A small lead screw turns in an aluminium wall, and its journal needs a radial bearing there. The journal is steel, 3.00 mm across. The wall is 3 mm thick with a reamed hole of 4.5 mm.

Thrust ball bearings, 8 mm across, lie flat on both faces of the wall and take all axial force. Nothing may stand proud and lift them. A spur gear overhangs the wall and loads the journal sideways, with up to 10 N at your piece. The screw runs at about 1,700 rpm for less than a second at a time, greased, in a dry room.

We use 2,400 a year. The journal is pushed through from one side after your piece is in the wall.

With 10 N on a greased journal a ball bearing would be wasted, and there is no room for one in a 4.5 mm hole. A plain brass bush turned from bar is enough: 10 N / (3 × 2.8 mm) is about 1.2 MPa.

It is 2.8 mm long in the 3 mm wall, so it can lie 0.1 mm under each face and the thrust washers seat on the wall alone. The outside is 4.52 mm, 0.02 mm over the hole, for a light press. The bore is 3.04 mm, since pressing closes it a little and the journal still needs play.

Both outer edges have a 0.2 mm bevel, so the bush starts straight from either end. The bore has a 0.2 mm lead-in at the end where the journal enters.

The part in build123d (millimetres):

```python
"""Screw bush."""

from build123d import *

PRESS = 0.02
LEAD_IN, BUSH_EDGE = 0.3, 0.2  # the smaller on thin bushes
SCREW_BUSH_D = 4.5
SCREW_BUSH_L = 2.8
JOURNAL_RUN = 3.04


def spun(*profile):
    """A solid of revolution about Z from (radius, z), closed along the axis."""
    points = [(0, profile[0][1]), *profile, (0, profile[-1][1])]
    points = [p for p, q in zip(points, [None] + points) if p != q]
    return Solid.revolve(Face(Wire.make_polygon([(r, 0, z) for r, z in points])), 360, Axis.Z)


def through(d, length, lead=LEAD_IN):
    """A hole down from z = 0, with a lead-in."""
    return spun((d / 2 + lead, 0), (d / 2, -lead), (d / 2, -length))


def facing(at, way):
    """A place whose Z looks along way."""
    return Location(Plane(at, z_dir=way))


FAR = 150


def sleeve_profile(seat, length):
    r = (seat + PRESS) / 2
    return [(r - BUSH_EDGE, 0), (r, BUSH_EDGE), (r, length - BUSH_EDGE), (r - BUSH_EDGE, length)]


profile = sleeve_profile(SCREW_BUSH_D, SCREW_BUSH_L)
bore = JOURNAL_RUN
lead = BUSH_EDGE

with BuildPart() as part:
    add(spun(*profile))
    with Locations(facing((0, 0, profile[0][1]), (0, 0, -1))):
        add(through(bore, FAR, lead), mode=Mode.SUBTRACT)

result = part.part
```
